We need one half of the round guard that encloses the cable loop at a robot's base. Datum: the robot's vertical axis at floor level; angles count from the middle of this half.

It fits round a cast rim of 556 mm outside diameter, between z = 40 and 68, with M6 threads at z = 55 and at -70, 0 and 70°. The other half meets it at ±90°. Behind each seam a steel bar, tapped M6 at z = 445 and ±85°, joins the two. A turning tray passes above at z = 487.

A 51 mm conduit comes in at about 80°, with its middle 95 mm above the floor, and is already laid when the guard goes on. A 5 mm plastic lining is bonded inside. The cables only lean on it lightly; expect kicks and coolant mist. 400 a year.

Nothing heavy rests on this guard, so 2 mm DC01 sheet is enough. The blank is cut by laser with all its holes, then rolled to 278 mm inside radius and powder coated. That needs no tool of its own.

The half spans 179°, which leaves a gap of about 5 mm at each seam, so that rolling errors don't make the halves clash. It stands from z = 40 to 478, 9 mm under the turning tray.

Four 6.6 mm holes take the M6 screws: two into the rim, at -70 and 0°, and one into the bar at each seam. The rim's third thread falls in the conduit's notch.

The conduit is in place before the guard, so a closed hole would not do. A notch runs from 62° to the end of the sheet and from the lower edge up to z = 150. The half can then be slid over the conduit, whose top is at about 120 mm.

The part in CadQuery (millimetres):

```python
"""Rear drum."""

import math
import cadquery as cq

CLEAR = {3: 3.4, 4: 4.5, 5: 5.5, 6: 6.6, 8: 9, 10: 11, 12: 13.5, 16: 17.5, 20: 22}
UP = (0, 0, 1)


def polar(r, angle):
    return r * math.cos(math.radians(angle)), r * math.sin(math.radians(angle))


def radial(r, angle, z):
    """The face that looks outward from the z axis."""
    return cq.Plane(origin=(*polar(r, angle), z), xDir=UP, normal=(*polar(1, angle), 0))


FOOT_HEIGHT = 40
DRUM_R = 278
DRUM_SHEET = 2
DRUM_TOP = 478
DRUM_GAP = 0.5
DRUM_SCREWS = (-70, 0, 70)
DRUM_SCREW_Z = 55
STRAP_Z = 445
STRAP_SCREW = 5
DRUM_NOTCH = (62, 91, 150)  # from, to (degrees), top: the cable set's way in


def shell(r, thick, z0, z1, first, last):
    """Rolled sheet between two angles."""
    return (
        cq.Workplane("XZ")
        .polyline([(r, z0), (r + thick, z0), (r + thick, z1), (r, z1)])
        .close()
        .revolve(last - first, (0, 0, 0), (0, 1, 0))
        .rotate((0, 0, 0), (0, 0, 1), first)
    )


DRUM_HOLES = [(a, DRUM_SCREW_Z) for a in DRUM_SCREWS] + [(way * (90 - STRAP_SCREW), STRAP_Z) for way in (-1, 1)]

drum = shell(DRUM_R, DRUM_SHEET, FOOT_HEIGHT, DRUM_TOP, DRUM_GAP - 90, 90 - DRUM_GAP)
for a, z in DRUM_HOLES:
    drum = drum.cut(cq.Workplane(radial(DRUM_R + DRUM_SHEET, a, z)).circle(CLEAR[6] / 2).extrude(-3))

result = drum.cut(shell(DRUM_R - 2, 6, 0, DRUM_NOTCH[2], *DRUM_NOTCH[:2]))
```
